This button passes a thumb's push, up to 50 N, to a contact leaf inside a circuit breaker; the leaf also returns it. Measured inward from the housing's outer face, the wall is 2.4 mm thick with an opening 9.3 mm wide and 4.25 mm high, a stop face lies at 5.25 mm, and the relaxed leaf at 15.35 mm. The stop spans 0.7 mm below to 2 mm above the opening's axis; the leaf is reached through a slot 9.3 mm wide and 1.55 mm high, centred 2.7 mm below that axis, and must be pushed 1.5 mm. The chamber between is 13 mm wide and extends at least 7.5 mm above and below the axis, the housing closes round the button from the sides, live metal lies beyond the slot, and 300,000 are needed a year.

The thumb must reach the leaf but not load it, and live metal calls for an insulator. Flame-retardant polycarbonate, injection-moulded and parted at the flange, suits both.

The flange is 11 × 7.6 mm and 1.2 mm thick. It is larger than the opening all round, so the button cannot fall out. It also meets the stop after 5.25 − 2.45 − 1.2 = 1.6 mm. There 50 N bears on 11 × 2.7 mm, only 1.7 MPa.

The 9 × 4 mm head stands 1.9 mm proud, so 0.3 mm still shows when it is fully pressed. The stem is 9 × 1.4 mm and sits 2.7 mm below the axis, which takes it under the stop with 1.3 mm to spare. Its end reaches 15.55 mm in. That preloads the leaf by 0.2 mm and gives it 1.8 mm of movement in all, more than the 1.5 mm it needs.

The part in build123d (millimetres):

```python
"""Test button. Z points into the housing, whose outer face is at Z = -12.5; Y points down from the opening's axis."""

from build123d import *

DRAFT = 0.5
WALL = 2.4
BLOCK = -12.5
BUTTON_W = 9
BUTTON_H = 4
LEAF_Y = 2.8
BUTTON_Y, BUTTON_FLANGE, STEM_DROP, STEM_T = BLOCK + WALL + 0.05, 1.2, 2.7, 1.4


def rect(u0, u1, v0, v1):
    return [(u0, v0), (u1, v0), (u1, v1), (u0, v1)]


def outline(points, radius=0):
    """A polygon with rounded corners; a third number gives a corner its own radius."""
    with BuildSketch() as sketch:
        Polygon(*[p[:2] for p in points], align=None)
        for u, v, *own in points:
            if r := (own or [radius])[0]:
                fillet(sketch.vertices().sort_by_distance((u, v))[0], r)
    return sketch.face()


def drafted(face, start, end, mode=Mode.ADD, plane=Plane.XY):
    """Extrudes a moulded feature, which narrows by the draft from start to end."""
    prism = Solid.extrude(face, (0, 0, abs(end - start)))
    prism = prism.draft(prism.faces().filter_by(Axis.Z, reverse=True), Plane.XY, DRAFT)
    add(plane.offset(start) * (prism if end > start else prism.mirror(Plane.XY)), mode=mode)


def straight(face, start, end, mode=Mode.ADD, plane=Plane.XY):
    extrude(plane.offset(start) * face, end - start, mode=mode)


with BuildPart() as button:
    drafted(outline(rect(-BUTTON_W / 2, BUTTON_W / 2, -BUTTON_H / 2, BUTTON_H / 2), 0.8), BUTTON_Y, BLOCK - 1.9)
    fillet(button.edges().group_by(Axis.Z)[0], 0.4)
    straight(outline(rect(-BUTTON_W / 2 - 1, BUTTON_W / 2 + 1, -3.8, 3.8), 0.5), BUTTON_Y, BUTTON_Y + BUTTON_FLANGE)
    stem = outline(rect(-BUTTON_W / 2, BUTTON_W / 2, STEM_DROP - STEM_T / 2, STEM_DROP + STEM_T / 2), 0.4)
    drafted(stem, BUTTON_Y + BUTTON_FLANGE, LEAF_Y + 0.25)  # preloads the leaf

result = button.part
```
